- Closes the opening in the underside of a robot's base, through which a motor is fitted. It keeps out dust and splashes (IP54) and carries no other load.
- Datum: the base's turning axis at the mounting surface, z up, x forward.
- The base has a recess with its ledge at z = 11. The recess is a 186 mm circle joined to a tongue that runs back to x = −136, 110 mm wide, with 10 mm corners.
- M4 threads in the ledge: six at radius 86, at ±30°, ±90° and ±145°; two at (−129, ±34).
- A 1 mm rubber gasket lies on the ledge and is squeezed to 0.8 mm.
- Nothing may reach down to z = 0, where the frame is.
- 1,500 a year.

The plate only has to press a gasket evenly and stay out of the frame's way. I cut it by laser from 2 mm S235 and zinc plate it; 1,500 a year does not call for a stamping tool, and a flat blank needs no bending.

The outline follows the recess with 0.5 mm of gap all round, so the circle is 185 mm across and the tongue ends at x = −135.5. Eight 4.5 mm holes take M4 button screws. They leave 4.25 mm of metal to the edge, and no two neighbours are more than 86 mm apart.

On the squeezed gasket the plate's underside lies at 11 − 0.8 − 2 = 8.2 mm. A button head is 2.2 mm high, so 6 mm stays free above the frame.

The part in CadQuery (millimetres):

```python
"""Floor plate. Its underside is drawn at z = 0; in the base it lies at z = 8.2."""

import math
import cadquery as cq


def polar(radius, angle):
    return radius * math.cos(math.radians(angle)), radius * math.sin(math.radians(angle))


def grid(us, vs):
    return [(u, v) for u in us for v in vs]


CLEAR = {3: 3.4, 4: 4.5, 5: 5.5, 6: 6.6, 8: 9, 10: 11}
FOOT_PAD = 55
FLOOR_D = 186
FLOOR_SHEET = 2
FLOOR_TONGUE = (-136, -40, -FOOT_PAD, FOOT_PAD, 10)
FLOOR_SCREWS = [*[polar(86, a) for a in (30, 90, 145, -145, -90, -30)], *grid((-129,), (-34, 34))]
CAP_GAP = 0.5

u0, u1, v0, v1, radius = FLOOR_TONGUE
tongue = (
    cq.Workplane("XY")
    .center((u0 + u1) / 2, (v0 + v1) / 2)
    .rect(u1 - u0 - 2 * CAP_GAP, v1 - v0 - 2 * CAP_GAP)
    .extrude(FLOOR_SHEET)
    .edges("|Z")
    .fillet(radius - CAP_GAP)
)

plate = (
    cq.Workplane("XY")
    .circle(FLOOR_D / 2 - CAP_GAP)
    .extrude(FLOOR_SHEET)
    .union(tongue)
    .faces(">Z")
    .workplane(origin=(0, 0, 0))
    .pushPoints(FLOOR_SCREWS)
    .hole(CLEAR[4])
)

result = plate
```
